If a small ball-screw axis runs past its limit switch, this part stops the nut. It sits on the end of a 15 mm tube, on a spigot 9.9 mm in diameter and 1 mm high, where it is glued, and an 8 mm screw turns inside it. The tube can be cut to suit any length from 4 to 8 mm. The nut arrives at 100 mm/s while the motor still pushes with 700 N, and it must stop within 2.5 mm, before the bellows are crushed. On one side the nut's face carries four screw heads, 3 mm high, which leave a clear circle of 15.5 mm. Some grease reaches the part, in a room at 20 °C. Thirty are needed a year.

The space is a ring around the screw, so the part is a plain ring: 15 mm outside, to pass between the screw heads, 10 mm inside, to fit the spigot, and 5 mm long. It is sawn from polyurethane tube of 95 Shore A, which withstands grease and needs no mould for 30 pieces.

The section is π/4 x (15² - 10²) = 98 mm². With a modulus near 36 MPa that gives about 700 N/mm. A steady 700 N shortens it by 1 mm; the same force applied at once gives up to 2 mm, within the 2.5 mm allowed. The energy of the spinning motor adds to this and damping takes some away, so the margin is thin and has to be tested.

The ring also bulges as it shortens, and at 2 mm it does touch the screw heads. Polyurethane keeps its volume, so the section grows to 98 x 5/3 = 164 mm². Even with the bore closed down to the 8 mm screw, that takes 16.5 mm outside, and the heads leave 15.5 mm along all the 3 mm that remain. The test should show whether the heads cut the ring, and whether it rubs on the screw.

The model, in CadQuery:

```python
"""Short buffer."""

import cadquery as cq

BUFFER_D, BUFFER_BORE, BUFFER_L = 15, 10, 5

result = (
    cq.Workplane("XY")
    .circle(BUFFER_D / 2)
    .circle(BUFFER_BORE / 2)
    .extrude(BUFFER_L)
)
```
